A robot vacuum's front roller must come out by hand so that hair can be cut off it. Design the axle it turns on.

The roller is plastic, 24 mm in diameter and 18 mm wide, with a 3.8 mm bore. It sits between two plastic cheeks that are 19.1 mm apart and 2.5 mm thick at the axle. Each cheek has a seat of 3.1 mm, open downward, with a sprung finger that snaps round the axle. The axle must not wander sideways out of its seats.

At worst the front lands with the robot's full 36 N on this roller. Wet floors and grit are normal. We need 200,000 a year.

Two shoulders keep the axle in place without any clip. The middle is 3.6 mm thick and 18.6 mm long, so it lies between the cheeks with 0.5 mm of play. The ends are 3 mm thick and 3.4 mm long; they snap into the seats and show about 0.6 mm outside.

With the whole 36 N in the middle of a 21.6 mm span, the bending moment is 194 N mm. That gives 42 MPa in the 3.6 mm section, little for steel.

Turning would cut the shoulders from thicker bar, one piece at a time. At this volume cold heading is cheaper: the ends are squeezed down from wire, with almost no waste. C10C is soft enough to form this way. It would rust on wet floors, so it is nickel plated. Small chamfers of 0.3 mm lead the axle into the roller's bore.

The part in FreeCAD (millimetres):

```python
"""Caster axle. Its ends snap into the fork's cheeks, and its shoulders lie between them."""

import FreeCAD as App
import Part
from FreeCAD import Vector

LEAD_IN = 0.3  # chamfer of the axle's ends
CASTER_WIDTH = 18
CHEEK = 2.8
AXLE_D = 3.6
AXLE_NECK = 3


def turn(profile):
    """The profile (radius, z) revolved about z."""
    points = [Vector(r, 0, z) for r, z in profile]
    face = Part.Face(Part.makePolygon(points + points[:1]))
    return face.revolve(Vector(0, 0, 0), Vector(0, 0, 1), 360)


AXLE_END = CHEEK + 0.6
AXLE_LENGTH = CASTER_WIDTH + 0.6 + 2 * AXLE_END
AXLE_HALF = [(0, 0), (AXLE_NECK / 2 - LEAD_IN, 0), (AXLE_NECK / 2, LEAD_IN), (AXLE_NECK / 2, AXLE_END), (AXLE_D / 2, AXLE_END)]
AXLE = AXLE_HALF + [(r, AXLE_LENGTH - z) for r, z in AXLE_HALF[::-1]]

axle = turn(AXLE)

result = axle
Part.show(result)
```
